Where the sample changer's pull rod leaves the front of a spectrophotometer, the gap round it has to be closed neatly without the case ever guiding the rod. The rod is 6 mm thick, slides 63 mm by hand and is guided inside; it passes a 10.6 mm hole in a 3 mm plastic wall and may run up to 0.6 mm off the hole's centre. In front of the wall there are 5 mm before the rod's knob, and behind it about 9 mm before the sample chamber. The yearly need is 3,000.

A tight bush fixed in the wall would fight the rod's own guides, so this one floats. Its spigot is 10 mm across in the 10.6 mm hole, and its bore is 6.8 mm round the 6 mm rod. Together they allow 0.3 + 0.4 = 0.7 mm off centre before anything binds.

Acetal slides on steel without grease. The part is small and round, so it is turned from bar, with spigot and bore first and the flange's rounded edge second; that saves a mould.

The flange is 18 mm across and 2 mm thick. It covers the hole wherever the bush settles and stays 3 mm clear of the knob. The spigot is 5 mm long, which leaves 2 mm behind the wall for a push-on ring. A tapered tip starts the ring.

CAD program (OpenSCAD, mm):

```openscad
// Rod bush.

$fn = 96;

eps = 0.01;

ROD_BUSH_D = 10;
ROD_BUSH_BORE = 6.8;
ROD_BUSH_PROFILE = [
    each arc([8, -1], 1, -90, 0),  // rounded rim of the flange
    [9, 0],
    [ROD_BUSH_D / 2, 0],
    [ROD_BUSH_D / 2, 4.5],
    [ROD_BUSH_D / 2 - 0.5, 5]
];

// Points of an arc around centre c, from angle a0 to a1.
function arc(c, r, a0, a1, steps = 18) =
    [for (i = [0:steps])
        let (a = a0 + (a1 - a0) * i / steps)
        c + r * [cos(a), sin(a)]];

// A solid of revolution through corners [r, z].
module turned(corners) {
    rotate_extrude()
        polygon(corners);
}

difference() {
    turned([[0, -2], each ROD_BUSH_PROFILE, [0, 5]]);
    translate([0, 0, -2 - eps])
        cylinder(d = ROD_BUSH_BORE, h = 7 + 2 * eps);
}
```
